- Holds a drone's folding arm open or shut: it turns with the arm, and a spring presses it onto a fixed cam.
- 200,000 a year; the same part goes into all four hinges.
- Datum: the hinge axis; heights from the knuckle's lower face.
- Fixed cam: 9 mm across, land at height 2.3. Two valleys run straight across it, 107° apart, with floors at 0.8 and 40° ramps. At the open stop, the valley lies 4° further on than the line of the arm's slots.
- Spring: 8.4 mm outside, 1.2 mm wire, seat at height 4.8. It pushes with 55 N, and 74 N after 1 mm of lift.
- Pin through the middle: 4 mm.
- Arm: a plastic bore about 9.1 mm across, with two opposite slots 2.16 mm wide that reach 5.65 mm from the axis.
- About 0.27 N m must pass into the slots. The arm folds by hand through up to 99°, with grease.

The valleys run straight across, so the follower is a straight rib under a disc. Its nose has a 0.7 mm radius and its flanks stand at 45°, steeper than the valley's 40°, so only the rounded nose touches. With the arm on its open stop the nose is still on the ramp and keeps pushing. The disc's underside, at height 2.85, then clears the land by 0.55 mm.

Two keys, 2 mm wide and reaching 5.5 mm from the axis, turn the cam with the arm. At 0.27 N m each takes about 29 N, 4.7 mm from the axis. I make them 1.95 mm high. Their corners are rounded by 0.5 mm, the least that `outline` gives, so each bears on only 0.58 mm of the slot's side, and the pressure on the plastic is near 25 MPa.

The disc is 8.95 mm across, so it slides freely in the bore, and the hole is 4.1 mm for the pin. The spring sits on the flat top.

The rib rubs under up to 74 N on a short contact, so the cam is 42CrMo4, hardened. At this number, metal injection moulding forms rib, keys and hole together; milling each one would be slow.

The model, in CadQuery:

```python
"""Sliding cam. A round-nosed rib rides on the fixed cam; two keys turn it with the arm."""

import math
import cadquery as cq

CAM_D = 9
CAM_SLOPE = 0.84
CAM_VALLEY = 0.8
CAM_DEPTH = 1.5
CAM_PRESET = 4  # each valley lies this many degrees beyond its stop, so that the ramp presses the arm home
CAM_KEY = (2, 5.5)
CAM_NOSE_R = 0.7
CAM_TOP = 4.8
CAM_NOSE_Z = CAM_VALLEY + CAM_NOSE_R * math.hypot(1, CAM_SLOPE) + CAM_SLOPE * (CAM_D / 2 - 0.1) * math.sin(math.radians(CAM_PRESET))
HINGE_PIN_D = 4

CAM_UNDER = CAM_VALLEY + CAM_DEPTH + 0.55

tip = CAM_NOSE_Z - CAM_NOSE_R * math.sqrt(2)

rib = (
    cq.Workplane("YZ")
    .polyline([(0, tip), (CAM_UNDER + 0.2 - tip, CAM_UNDER + 0.2), (tip - CAM_UNDER - 0.2, CAM_UNDER + 0.2)])
    .close()
    .extrude(6, both=True)
    .edges("<Z")
    .fillet(CAM_NOSE_R)
    .intersect(cq.Workplane("XY").circle((CAM_D - 0.2) / 2).extrude(CAM_UNDER))
)

top = cq.Workplane("XY", origin=(0, 0, CAM_UNDER))
disc = top.circle((CAM_D - 0.05) / 2).extrude(CAM_TOP - CAM_UNDER)
keys = (
    top.rect(2 * CAM_KEY[1], CAM_KEY[0])
    .extrude(CAM_TOP - CAM_UNDER)
    .edges("|Z")
    .fillet(0.5)
)

cam = (
    rib.union(disc)
    .union(keys)
    .cut(cq.Workplane("XY").circle((HINGE_PIN_D + 0.1) / 2).extrude(6))
)

result = cam
```
